This housing closes the bottom of a 13.5 kg laboratory rocker that is lifted by it and wiped with 70% ethanol; 1,500 a year. From the rocking centre (x right, y rearward) and the bench, a 216 x 323 mm steel drive plate rests in it at 24 mm, with 12 mm locating holes at (-70, -160) and (60, 110), a 40 x 70 mm opening for air and the buzzer's sound at (10, -135), and four 15 mm high feet drawn up over 8 mm steel sleeves at (±99.5, -171) and (±99.5, 112). The cover, 261 mm wide from y -230 to 159.5, meets it at 88 mm, dropping to 49.5 between y -148 and -214, and its 3.5 mm screw bosses end at 86 over x ±116, y -132, 5 and 142; an 8 mm socket and a 13 x 19 mm switch face rearward at x 88 and 58, height 58.

The base must locate the drive plate, carry the lift and hold the rear connections. I mould it in ABS with 3 mm walls and floor (2.5 to 2.9 mm in the sloping front), so that seats, pegs, posts and lip come in one shot.

- **Seats:** lifting puts up to 13.5 x 9.81 = 132 N through the floor. Four ribbed seats, 34 mm across and 6 mm high, share it. Their holes clear the steel sleeves, which limit the squeeze on the plastic.
- **Pegs:** two tapered pegs, 11.6 mm at the root, guide the plate into place.
- **Posts:** six hollow posts with 2 mm walls rise to 86 mm. The screws enter from below and bear on 3 mm of plastic at the top, so short screws reach the cover.
- **Seam:** a 2.8 mm lip locates the cover. The rear wall stands to 88 mm, so socket and switch stay with the drive when the cover comes off.
- **Air:** ten floor slots and twelve rear slots. One slide forms the rear openings.

The part in FreeCAD (millimetres):

```python
"""Lower shell."""

import FreeCAD as App
import Part
from FreeCAD import Vector
from math import cos, radians, sin, tan

HALF_W, FRONT, REAR, CORNER_R, WALL = 130.5, -230, 160, 16, 3
BASE_Z = 15
SEAM_Z = 49.5
SIDE_SEAM_Z = 88
DECK_Z = 106
SEAM_RISE = (-214, -148)
TUB_DRAFT = 1.25
TUB_STEP = 1.4
CHIN_Y = -207
CHIN_R = 5
LIP_IN = 2.3
LIP_H = 2.8
POSTS = [(x, y) for x in (-116, 116) for y in (-132, 5, 142)]
POST_Z, POST_D, POST_BORE, POST_TAPER, POST_FLOOR = 86, 13.8, 9.8, 1.25, 3
FEET = [(x, y) for x in (-99.5, 99.5) for y in (-171, 112)]
PEGS, PEG_HOLE, PEG_H = [(-70, -160), (60, 110)], 12, 14  # pegs that find the chassis its place
SLEEVE_D = 8
SOCKET_X, SWITCH_X, INLET_Z = 88, 58, 58  # socket for a 5.5 x 2.1 barrel plug, and power switch
CHASSIS_Z = 24
VENT_AT, VENT_W, VENT_L, VENT_SLOTS = (10, -135), 40, 70, 10  # air and the buzzer's sound pass through chassis and floor
Z_AXIS = Vector(0, 0, 1)
BACK = App.Placement(Vector(0, REAR - TUB_STEP + (INLET_Z - SEAM_Z) * tan(radians(TUB_DRAFT)), INLET_Z),
                     App.Rotation(Vector(1, 0, 0), -90 - TUB_DRAFT))


def plan(z, inset, front=None, radius=CORNER_R):
    """The housing's outline at a height, drawn in by inset."""
    front = FRONT + inset if front is None else front
    x, y0, y1 = HALF_W - inset - radius, front + radius, REAR - inset - radius
    corners = []
    for cx, cy, start in ((x, y0, -90), (x, y1, 0), (-x, y1, 90), (-x, y0, 180)):
        angles = [radians(start + turn) for turn in (0, 45, 90)]
        corners.append([Vector(cx + radius * cos(a), cy + radius * sin(a), z) for a in angles])
    # each corner, then the straight side after it: right, rear, left, front
    edges = []
    for corner, following in zip(corners, corners[1:] + corners[:1]):
        edges.append(Part.Arc(*corner).toShape())
        edges.append(Part.LineSegment(corner[2], following[0]).toShape())
    return edges


def under_seam(lift=0.0):
    """All that lies below the stepped seam between the shells."""
    points = [(FRONT - 40, -30), (REAR + 40, -30), (REAR + 40, SIDE_SEAM_Z + lift), (SEAM_RISE[1], SIDE_SEAM_Z + lift),
              (SEAM_RISE[0], SEAM_Z + lift), (FRONT - 40, SEAM_Z + lift)]
    outline = Part.makePolygon([Vector(-HALF_W - 40, y, z) for y, z in points + points[:1]])
    return Part.Face(outline).extrude(Vector(2 * (HALF_W + 40), 0, 0))


def lip_room(play):
    """The room of the lip that locates one shell on the other."""
    outline = Part.Wire(plan(0, LIP_IN - play, radius=CORNER_R - LIP_IN + play))
    room = Part.Face(outline).extrude(Vector(0, 0, DECK_Z))
    return room.common(under_seam(LIP_H + play))


def flat_side(lines):
    """The flat face that spans level lines, given from low to high."""
    points = [e.Vertexes[0].Point for e in lines] + [e.Vertexes[1].Point for e in reversed(lines)]
    return Part.Face(Part.makePolygon(points + points[:1]))


def tub(t):
    """The lower shell's body, t under its skin."""
    lean = lambda z: TUB_STEP + t + (SEAM_Z - z) * tan(radians(TUB_DRAFT))
    r = CORNER_R - TUB_STEP - t
    low = plan(BASE_Z + t, lean(BASE_Z + t), CHIN_Y + t / 2, r)
    seam = plan(SEAM_Z, lean(SEAM_Z), radius=r)
    deck = plan(DECK_Z, lean(DECK_Z), radius=r)
    faces = [Part.Face(Part.Wire(low)), Part.Face(Part.Wire(deck))]
    faces += [flat_side([low[i], seam[i], deck[i]]) for i in (1, 3, 5)]
    for lower, upper in ((low, seam), (seam, deck)):
        faces.append(flat_side([lower[7], upper[7]]))
        faces += [Part.makeRuledSurface(lower[i], upper[i]) for i in (0, 2, 4, 6)]
    body = Part.makeSolid(Part.makeShell(faces))
    if body.Volume < 0:
        body.reverse()
    return body.makeFillet(CHIN_R - t, [e for e in body.Edges if e.CenterOfMass.z < BASE_Z + t + 0.01])


def slot(length, width, height):
    """A round-ended slot along x, centred on the origin, rising from z = 0."""
    r = width / 2
    x = length / 2 - r
    outline = Part.Wire([
        Part.LineSegment(Vector(-x, -r, 0), Vector(x, -r, 0)).toShape(),
        Part.Arc(Vector(x, -r, 0), Vector(x + r, 0, 0), Vector(x, r, 0)).toShape(),
        Part.LineSegment(Vector(x, r, 0), Vector(-x, r, 0)).toShape(),
        Part.Arc(Vector(-x, r, 0), Vector(-x - r, 0, 0), Vector(-x, -r, 0)).toShape(),
    ])
    return Part.Face(outline).extrude(Vector(0, 0, height))


def rear_openings(depth):
    """Holes for socket and switch, and vent slots, in the rear wall."""
    holes = [
        Part.makeCylinder(4.1, 2 * depth, Vector(SOCKET_X, 0, -depth)),
        Part.makeBox(13, 19.2, 2 * depth, Vector(SWITCH_X - 13 / 2, -19.2 / 2, -depth)),
    ]
    upright = slot(26, 3, 2 * depth).rotated(Vector(0, 0, 0), Z_AXIS, 90)
    holes += [upright.translated(Vector(-35 + (i - 5.5) * 9, 0, -depth)) for i in range(12)]
    return [hole.transformed(BACK.toMatrix()) for hole in holes]


def chassis_seat(height):
    """A ribbed ring round a sleeve, its walls drafted by 1 degree."""
    d = height * tan(radians(1))
    ring = Part.makeCone(17, 17 - d, height).cut(Part.makeCone(15, 15 + d, height))
    sleeve_r = SLEEVE_D / 2 + 2.5
    sleeve = Part.makeCone(sleeve_r, sleeve_r - d, height)
    section = Part.makePolygon([Vector(-16, -0.9, 0), Vector(-16, 0.9, 0), Vector(-16, 0.9 - d, height),
                                Vector(-16, -0.9 + d, height), Vector(-16, -0.9, 0)])
    rib = Part.Face(section).extrude(Vector(32, 0, 0))
    return ring.fuse([sleeve, rib, rib.rotated(Vector(0, 0, 0), Z_AXIS, 90)]).removeSplitter()


def make_lower_shell():
    floor = BASE_Z + WALL
    shell = tub(0).cut(tub(WALL))
    shell = shell.common(under_seam().fuse(lip_room(0)).removeSplitter())

    # hollow screw posts, chassis seats, pegs and floor vents
    shell = shell.fuse([Part.makeCone(POST_D / 2, POST_D / 2 - POST_TAPER, POST_Z - BASE_Z - 1, Vector(x, y, BASE_Z + 1))
                        for x, y in POSTS]).removeSplitter()
    shell = shell.cut([Part.makeCone(POST_BORE / 2, POST_BORE / 2 - POST_TAPER, POST_Z - POST_FLOOR - BASE_Z, Vector(x, y, BASE_Z))
                       for x, y in POSTS])
    shell = shell.cut([Part.makeCylinder(2, POST_Z, Vector(x, y, BASE_Z)) for x, y in POSTS])

    seat = chassis_seat(CHASSIS_Z - floor)
    shell = shell.fuse([seat.translated(Vector(x, y, floor)) for x, y in FEET]).removeSplitter()
    shell = shell.cut([Part.makeCone(SLEEVE_D / 2 + 0.3, SLEEVE_D / 2 + 0.45, CHASSIS_Z - BASE_Z, Vector(x, y, BASE_Z))
                       for x, y in FEET])

    shell = shell.fuse([Part.makeCone(PEG_HOLE / 2 - 0.2, PEG_HOLE / 2 - 0.7, PEG_H, Vector(x, y, floor))
                        for x, y in PEGS]).removeSplitter()
    shell = shell.cut([Part.makeCone(PEG_HOLE / 2 - 2.2, PEG_HOLE / 2 - 2, PEG_H, Vector(x, y, floor))
                       for x, y in PEGS])

    vent = slot(VENT_W, 3.5, WALL)
    shell = shell.cut([vent.translated(Vector(VENT_AT[0], VENT_AT[1] + (i - (VENT_SLOTS - 1) / 2) * VENT_L / VENT_SLOTS, BASE_Z))
                       for i in range(VENT_SLOTS)])
    return shell.cut(rear_openings(WALL + 1)).removeSplitter()


result = make_lower_shell()
Part.show(result)
```
